At seven points along a robot arm, the cable trunk is held in a slit rubber block that must be pressed onto a flat face and kept from sliding or turning while the arm whips the cables about. The block is 64 mm wide, 64.4 mm high and 36 mm long between two lips that stand out at its ends, and it takes trunks of up to 51 mm. Two M6 threads lie in the flat, 104 mm apart and centred on the block; the mounting pads are 124 mm long at the least. Fitters undo the holder with one key whenever a cable is changed, weld spatter lands on it, and 2,800 are used a year.

Since the rubber does the gripping, the holder only has to close round it by a set amount. A hat-shaped strap does that: 64 mm wide and 64 mm high inside, it squeezes the 64.4 mm block by 0.4 mm when its feet touch the pad, however hard the screws are pulled.

It is laser cut from 2.66 mm DC01 sheet and gets four square bends, each with an inside radius of one thickness. The soft sheet bends to that without cracking, and there is no tool to pay for beyond the press brake's own.

The strip is 36 mm wide, so it drops between the block's lips and can't wander along the trunk. Each foot reaches 62 mm from the middle. That puts the M6 hole 10 mm from the end and keeps the screw's head clear of the bend.

The model, in CadQuery:

```python
"""Clamp strap."""

import cadquery as cq

CLEARANCE = 6.6  # M6

LINER = 64
LINER_LENGTH = 36
STRAP_T = 2.66
STRAP_HALF = 62
CLAMP_SCREWS = [(-52, 0), (52, 0)]

radius = STRAP_T  # Inside the bends: one thickness
inside = LINER / 2
outside = inside + STRAP_T

# A strip with square bends, whose first leg lies on z = 0
strap = (
    cq.Workplane("XZ")
    .polyline([
        (-STRAP_HALF, 0),
        (-inside, 0),
        (-inside, LINER),
        (inside, LINER),
        (inside, 0),
        (STRAP_HALF, 0),
        (STRAP_HALF, STRAP_T),
        (outside, STRAP_T),
        (outside, LINER + STRAP_T),
        (-outside, LINER + STRAP_T),
        (-outside, STRAP_T),
        (-STRAP_HALF, STRAP_T),
    ])
    .close()
    .extrude(LINER_LENGTH / 2, both=True)
)
strap = strap.edges("|Y and (not (<Z or >Z or <X or >X))").fillet(radius)
strap = strap.edges("|Y and (<Z or >Z) and (not (<X or >X))").fillet(radius + STRAP_T)

# Clearance holes for the clamp screws
strap = (
    strap.faces("<Z")
    .workplane(origin=(0, 0, 0))
    .pushPoints(CLAMP_SCREWS)
    .hole(CLEARANCE)
)

result = strap
```
